Gas enters a culture vessel through its lid and runs down a long bent pipe. This part brings the gas through the lid, carries the pipe and keeps it aimed. All heights are from the lid's top face.

- Lid: a 12 mm hole, which opens 12.5 mm down into a pocket of 20 x 14.2 mm with 3.5 mm corners. The underside is at 15 mm.
- The part goes in from below, with the pipe already joined to it.
- Pipe: 8 mm outside, 1 mm wall, joined for good. Its gas tip ends 82 mm to the side and should stay within 2 mm of its place.
- On top: an M10 x 1 nut, 8.4 mm high, and a silicone hose of 6 mm bore, pushed on with 25 N.
- Seal: O-ring 9.5 x 1.5 mm in the hole.
- 1.5 L/min of gas; 0.5 bar; steam at 121 °C.
- 300 a year.

As the part goes in from below, everything above the collar has to pass up through the 12 mm hole, and the nut has to pass over the hose barb. So the diameters step down toward the top: 11.9 mm in the hole, M10 x 1, then a barb of 7.5 mm.

The 18 mm collar seats in the lid's pocket, and the nut pulls it home. Its two flats, 14 mm apart, have 0.2 mm of play. Over their 11.3 mm length that allows about 1° of turn, or 1.5 mm at the gas tip. They also hold the head while the nut is tightened.

The O-ring's groove is 9.6 mm across. That leaves 1.2 mm for the 1.5 mm cord, a squeeze of 20%.

Below, the pipe is welded into an 8.1 mm socket 5 mm deep. The wall round it is 1.45 mm, near the pipe's 1 mm, so both melt evenly under the torch. The bore of 4.5 mm leaves 1 mm of wall in the barb's neck. The head is turned from 316 and the flats are milled.

The model, in OpenSCAD:

```openscad
// Sparger head. Goes through the lid from below; the flats of its collar aim the bent pipe, and hold it against the nut.

$fn = 96;
eps = 0.01;

SQUEEZE = 0.8;  // of its cord is left to an O-ring
M10 = [10, 1, 1.5];
SPARGER_D = 8;
SPARGER_HOLE = 12;
SPARGER_SOCKET = -19;
SPARGER_FOOT = -24;
SPARGER_RING_Z = -8;
SPARGER_TOP = 24;
SPARGER_BORE = 4.5;
SPARGER_THREAD = [-4, 10];  // shoulder and tip of its M10 x 1
KEY_D = 18;
KEY_FLATS = 14;
KEY_H = 5;
KEY_Z = -12.5;

// Revolves corners [diameter, z] about Z.
module turned(profile) {
    rotate_extrude()
        polygon([for (p = profile) [p[0] / 2, p[1]]]);
}

// A round step from z0 up to z1, its high edge chamfered.
module barrel(d, z0, z1, high = 0) {
    turned([
        [0, z0],
        [d, z0],
        if (high > 0) [d, z1 - high],
        [d - 2 * high, z1],
        [0, z1]
    ]);
}

// A hose nipple with one crest of diameter d.
module barb(d, root, tip) {
    crest = tip - 0.4 * (tip - root);
    turned([
        [0, root - eps],
        [d - 1, root - eps],
        [d - 1, crest - 1],
        [d, crest - 1],
        [d, crest],
        [d - 1, tip],
        [0, tip]
    ]);
}

// Waste beside two flats along X from z0 upward, which fit the lid's pocket.
module wings(width, z0) {
    for (side = [0, 1])
        mirror([0, side, 0])
            translate([-20, width / 2, z0 - eps])
                cube([40, 20, 40]);
}

module tube(d, wall, z0, z1) {
    difference() {
        barrel(d, z0, z1);
        barrel(d - 2 * wall, z0 - eps, z1 + eps);
    }
}

module head() {
    difference() {
        union() {
            difference() {
                barrel(KEY_D, KEY_Z - KEY_H, KEY_Z);
                wings(KEY_FLATS, KEY_Z - KEY_H);
            }
            barrel(SPARGER_HOLE - 1, SPARGER_FOOT, KEY_Z - KEY_H + eps);
            barrel(SPARGER_HOLE - 0.1, KEY_Z - eps, SPARGER_THREAD[0], high = 0.5);
            barrel(M10[0], SPARGER_THREAD[0] - eps, SPARGER_THREAD[1], high = 0.7);
            barb(SPARGER_D - 0.5, SPARGER_THREAD[1], SPARGER_TOP);
        }
        tube(SPARGER_HOLE, SQUEEZE * 1.5, SPARGER_RING_Z - 1, SPARGER_RING_Z + 1);
        barrel(SPARGER_BORE, SPARGER_FOOT - eps, SPARGER_TOP + eps);
        barrel(SPARGER_D + 0.1, SPARGER_FOOT - eps, SPARGER_SOCKET);
    }
}

head();
```
